A handwheel moves a height gauge's slider along a rack. This part joins the two. Places are in mm along its axis, to the right of the rack's middle.

- Mesh with a rack of module 0.5 and 20°, 10 wide, whose pitch line lies 5 from the axis. Cover 300 of travel in about ten turns.
- Run in oil-soaked bushes: bore 6 from −24 to −18, bore 8 from 23 to 35. The part enters from the right, through the right bush's empty 12 mm seat.
- Carry a wheel collar with a 6 mm square bore from 36 to 46.6, then a 1 mm washer and an M5 dome nut with 6 of thread.
- A spring washer pushes the wheel to the right with 25 N. Take this thrust at the left bush's outer face. The case leaves room to −27.3.
- Bear 60 N on a crank of 33.5 radius against a stop.
- Dust and light oil; 4,000 a year.

Twenty teeth of module 0.5 move the slider 31.4 mm a turn, so 300 mm take 9.5 turns. At 20° this number also avoids undercut teeth.

Against a stop, the crank puts 60 × 33.5 / 5 = 400 N on a tooth, or 400 / (9 × 0.5 × 0.32) = 280 MPa. The shaft is therefore 42CrMo4, hardened and tempered. Pinion and shaft are one piece, turned from bar and then hobbed, so no joint between them has to carry the torque. The pinion is 11 mm across and passes through the 12 mm seat before the right bush goes in.

The journals are ground to 5.96 and 7.96 mm, giving 0.04 mm of running clearance. A groove at the left end takes a clip, which bears through a shim on the left bush and holds the spring washer's thrust.

On the right, four flats make a 5.96 mm square. The round shaft behind them forms a shoulder, and the nut clamps the collar against it. A 3.9 mm relief ends the M5 thread.

CAD program (CadQuery, mm):

```python
"""Pinion shaft."""

import cadquery as cq
from math import acos, cos, pi, radians, sin, tan

MODULE = 0.5
TEETH = 20
PRESSURE = 20
BACKLASH = 0.04
GAP = 0.3
FRAME_X = (-22, 25.5)
PITCH_R = MODULE * TEETH / 2
SHIELD_X = (31, 35)
LEFT_BUSH, RIGHT_BUSH, BUSH_FLANGE, RUNNING = (6, 10, 6), (8, 12, 12), 2, 0.04  # ISO 2795
WAVE_GAP, THRUST_T, CLIP_T, PINION_W = 0.6, 0.2, 0.7, 9
SHIM_T = 0.5  # picked in steps of 0.1 to give the wave washer its working height
LEFT_BUSH_X = FRAME_X[0] - BUSH_FLANGE
CLIP_X = LEFT_BUSH_X - SHIM_T - CLIP_T
SHAFT_X = (-26.9, 53)
SQUARE = 6
COLLAR_X, HUB_X = (SHIELD_X[1] + WAVE_GAP + 2 * THRUST_T, 40.5), (40.5, 46.6)


def size(span):
    return span[1] - span[0]


def turned(profile):
    """Feature: a closed profile of (diameter, z), revolved about Z."""
    points = [(d / 2, z) for d, z in profile]
    return cq.Workplane("XZ").polyline(points).close().revolve(360, (0, 0, 0), (0, 1, 0))


def squared(span):
    """Feature: four flats on a shaft along Z."""
    return (
        cq.Workplane("XY", origin=(0, 0, span[0]))
        .circle(SQUARE)
        .rect(SQUARE - RUNNING, SQUARE - RUNNING)
        .extrude(size(span))
    )


JOURNALS = (LEFT_BUSH[0] - RUNNING, RIGHT_BUSH[0] - RUNNING)
SHOULDER_X, NUT_THREAD, PINION_D = LEFT_BUSH_X + LEFT_BUSH[2] + GAP, (HUB_X[1] + 1.2, SHAFT_X[1]), MODULE * (TEETH + 2)
SHAFT_LEFT = [(5.4, SHAFT_X[0]), (JOURNALS[0], SHAFT_X[0] + 0.3), (JOURNALS[0], CLIP_X), (5, CLIP_X), (5, CLIP_X + 0.8), (JOURNALS[0], CLIP_X + 0.8),
              (JOURNALS[0], SHOULDER_X), (JOURNALS[1], SHOULDER_X), (JOURNALS[1], -PINION_W / 2), (PINION_D, -PINION_W / 2)]
SHAFT_RIGHT = [(PINION_D, PINION_W / 2), (JOURNALS[1], PINION_W / 2), (JOURNALS[1], HUB_X[1] - 0.4),
               (3.9, HUB_X[1] - 0.4), (3.9, NUT_THREAD[0]), (5, NUT_THREAD[0]), (5, SHAFT_X[1] - 0.6), (3.8, SHAFT_X[1])]


def tooth_gap():
    """The gap between two involute teeth, about the X axis."""
    def involute(r):
        angle = acos(PITCH_R * cos(radians(PRESSURE)) / r)
        return tan(angle) - angle

    def polar(r, angle):
        return (r * cos(angle), r * sin(angle))

    half = (pi * MODULE / 2 + BACKLASH) / (2 * PITCH_R) - involute(PITCH_R)
    radii = (PITCH_R - 0.6 * MODULE, PITCH_R, PITCH_R + 1.2 * MODULE)
    low, high = [[polar(r, side * (half + involute(r))) for r in radii] for side in (-1, 1)]
    root_r, root_angle = PITCH_R - 1.25 * MODULE, half + involute(radii[0])
    return (
        cq.Workplane("XY", origin=(0, 0, -PINION_W / 2))
        .moveTo(*low[0])
        .threePointArc(low[1], low[2])
        .lineTo(*high[2])
        .threePointArc(high[1], high[0])
        .lineTo(*polar(root_r, root_angle))
        .lineTo(*polar(root_r, -root_angle))
        .close()
        .extrude(PINION_W)
    )


gap = tooth_gap().val()
gaps = (
    cq.Workplane("XY")
    .polarArray(0, 180 / TEETH, 360, TEETH)
    .eachpoint(lambda loc: gap.moved(loc), useLocalCoordinates=True)
)
shaft = (
    turned([(0, SHAFT_X[0]), *SHAFT_LEFT, *SHAFT_RIGHT, (0, SHAFT_X[1])])
    .cut(gaps)
    .cut(squared((COLLAR_X[0], HUB_X[1])))
)

result = shaft
```
